Keep a toothed belt from wandering off its pulley: that is all this ring does. 1,200 a year.

Datum: the shoulder on the pulley's shaft, distances outward along the axis. The shoulder is 55 across, and the journal beyond it 50.012. A ball bearing's inner ring, 60 outside, is pressed on until it stands at 4.5. The bearing's outer ring also starts at 4.5 and its seal at 5; both stand still and must not be touched. On the other side, the pulley is 68.2 across and ends 0.1 short of the shoulder. The belt's back runs at a diameter of 72.5, with 1 mm of play at each side.

Everything turns at up to 820 rpm inside a bore of 80, through which the pulley is also fitted and removed. The belt only brushes the ring; there is no steady side load.

The bearing is pressed on anyway, so it can hold this ring as well. A hub 4.5 long is shut in between the shoulder and the bearing's inner ring, and needs no screws and no press fit of its own. The bore is 50.1, which slides over the journal.

The hub is 58 across, so it touches only the 60 inner ring. Outside it the rim is 4 thick, which leaves 0.5 to the standing outer ring.

At 76 across, the rim stands 1.75 above the belt's back and still passes the 80 bore with 2 mm all round. From the pulley's edge outward its face leans back by 0.5, so a belt that drifts over meets a slope and not a sharp corner.

The belt only brushes it, so 6061-T6 is enough. It is turned on the end of a tube and parted off, then tumbled to take off the burrs.

CAD program (CadQuery, mm):

```python
"""Pulley flange. Its hub is shut in between the shaft's shoulder, at z = 0, and the bearing's inner ring; the rim flares away from the belt."""

import cadquery as cq

LEAD_IN = 0.5
PULLEY_D = 68.2
FLANGE_D, FLANGE_T, FLANGE_FLARE = 76, 4, 0.5
FLANGE_BORE, FLANGE_HUB_D, FLANGE_HUB_L = 50.1, 58, 4.5

flange = (
    cq.Workplane("XZ")
    .polyline([
        (FLANGE_BORE / 2, 0), (PULLEY_D / 2, 0), (FLANGE_D / 2, FLANGE_FLARE), (FLANGE_D / 2, FLANGE_T),
        (FLANGE_HUB_D / 2, FLANGE_T), (FLANGE_HUB_D / 2, FLANGE_HUB_L), (FLANGE_BORE / 2, FLANGE_HUB_L),
    ])
    .close()
    .revolve(360, (0, 0, 0), (0, 1, 0))
    .edges("%CIRCLE")
    .edges(cq.selectors.RadiusNthSelector(0))
    .chamfer(LEAD_IN)
)

result = flange
```
